Keep rinse water out of a small electrical recess in the underside of a blotter's base. The recess is 8.4 x 44.6 mm. Round it, on the same centre, lies a shallow pocket 15.5 mm wide, 51 mm long and 1 mm deep, with 4 mm corner radii at its rear; its front end is open at the base's edge. A flat cover, 34 x 50 mm and on the same centre, screws against the underside and closes the pocket but for 0.5 mm at each end.

Screw heads inside the recess end 2.6 mm above the underside and should not be touched. The joint sees deionised water and traces of salty buffer with methanol, from 4 to 40 °C. The cover comes off only for repair. Volume is 300 a year.

The pocket's 1 mm depth sets the squeeze, so the seal needs a soft material that accepts a large one. Closed-cell EPDM foam, 1.5 mm thick, is pressed by a third when the cover seats. It does not soak up water, and EPDM stands dilute methanol.

The piece is a full pad, not a frame: one plain outline, laser cut, with no thin strips to stretch when it is laid. Uncompressed foam reaches 1.5 mm up, 1.1 mm short of the screw heads.

It measures 14.5 x 50 mm with 4 mm corners, which leaves 0.5 mm to the pocket's sides and ends. Round the recess this gives a sealing land of about 3 mm at the sides and 2.7 mm at the ends. Adhesive on one face holds the pad to the cover during assembly.

The part in FreeCAD (millimetres):

```python
"""Link gasket."""

import FreeCAD as App
import Part
from FreeCAD import Vector

GASKET_W, GASKET_T, GASKET_R = 14.5, 1.5, 4  # closed-cell foam over the recess, as long as the cover
COVER_L = 50

gasket = Part.makeBox(GASKET_W, COVER_L, GASKET_T, Vector(-GASKET_W / 2, -COVER_L / 2, 0))
corners = [e for e in gasket.Edges if abs(e.CenterOfMass.z - GASKET_T / 2) < 1e-6]
gasket = gasket.makeFillet(GASKET_R, corners)

result = gasket
Part.show(result)
```
